- Ties the two side walls of a vehicle hull together. Two of them carry the battery, three lie under the load deck.
- The walls' inner faces are 530 apart.
- Datum: the member's axis. At each end two M6 screws come through the wall, 30 apart and 15 to one side of the axis. They reach 13.5 past the wall's face.
- Battery bolts, M6, come down at 45 and 175 either side of the middle. Deck screws, M6, at 100 and 200. Both need a thread that can shift a little along the member.
- Room: 40 high, 20 either side of the axis. The lower two stand on the floor and the battery's tray rests on them.
- Worst load: 1,500 N at mid-span, three times that on a bump.
- 100 a year, inside a closed hull.

The battery and deck threads have to shift lengthwise, which a slot with sliding nuts gives for nothing. I use 40 x 40 slotted profile in 6063-T6, sawn to 530, with the same slot on all four sides, so one piece serves at both levels.

1,500 N in the middle gives 1,500 x 530 / 4 = 199 N·m. The section's modulus is about 6,000 mm³, so the stress is 33 MPa, and about 100 MPa on a bump.

The profile has a screw port in each corner, 15 from both middle planes, which is where the wall's screws arrive. Two ports at each end are tapped M6, 18 deep for 13.5 of screw. Two screws 30 apart also keep the member from turning about its axis. Nothing needs milling: one saw length and four threads.

The part in build123d (millimetres):

```python
"""Crossmember."""

import functools
from build123d import *

SIDES = (-1, 1)  # both sides of the axis, and both ends
CORE = {3: 2.5, 4: 3.3, 5: 4.2, 6: 5, 8: 6.8, 12: 10.5}
MODULE = 40
SLOT = 8.2
SLOT_LIP = 4.5
SLOT_DEEP = 12.2
SLOT_40 = [(SLOT / 2, 0), (SLOT / 2, SLOT_LIP), (10, SLOT_LIP), (10, 8.2), (6, SLOT_DEEP)]  # half width, depth
PROFILE_R = 2
CORNER_PORT = 15  # from the middle of a 40 x 40
HOOP_LIP = 2.1
SLOT_30 = [(SLOT / 2, 0), (SLOT / 2, HOOP_LIP), (8.3, HOOP_LIP), (8.3, 5.1), (4.4, 9)]
HOOP_PORT = 11.5
RAIL_Y = 285
INSIDE_Y = RAIL_Y - MODULE / 2
CROSS_TAP = 18
DOWN = (Align.CENTER, Align.CENTER, Align.MAX)


def at(point, z=(0, 0, 1), x=None):
    """A place with its z axis, and its x axis if that matters."""
    return Location(Plane(point, x or ((0, 1, 0) if z[0] and not z[1] and not z[2] else (1, 0, 0)), z))


def outline(points, plane=Plane.XY):
    """A face through (u, v) or (u, v, corner radius)."""
    with BuildSketch(plane) as sketch:
        with BuildLine():
            Polyline(*[p[:2] for p in points], close=True)
        make_face()
        for u, v, radius in (p for p in points if len(p) > 2):
            fillet(sketch.vertices().sort_by_distance((u, v, 0))[0], radius)
    return sketch.sketch


def drilled(d, depth):
    Cylinder(d / 2, depth, align=DOWN, mode=Mode.SUBTRACT)


def slot_face(slot):
    return outline([(w, -d) for w, d in slot] + [(-w, -d) for w, d in slot[::-1]])


@functools.cache
def square_section(size):
    """40 x 40 or 30 x 30 slotted profile, with screw ports in the middle and the corners."""
    slot, port, port_d = (SLOT_40, CORNER_PORT, CORE[6]) if size == MODULE else (SLOT_30, HOOP_PORT, CORE[4])
    with BuildSketch() as section:
        RectangleRounded(size, size, PROFILE_R)
        with Locations(*[Rot(0, 0, 90 * k) * Pos(0, size / 2) for k in range(4)]):
            add(slot_face(slot), mode=Mode.SUBTRACT)
        Circle(CORE[8] / 2, mode=Mode.SUBTRACT)
        with GridLocations(2 * port, 2 * port, 2, 2):
            Circle(port_d / 2, mode=Mode.SUBTRACT)
    return section.sketch


with BuildPart() as bar:
    extrude(square_section(MODULE), amount=INSIDE_Y, both=True)
    with Locations(*[at((s * CORNER_PORT, CORNER_PORT, e * INSIDE_Y), (0, 0, e)) for s in SIDES for e in SIDES]):
        drilled(6, CROSS_TAP)

result = bar.part
```
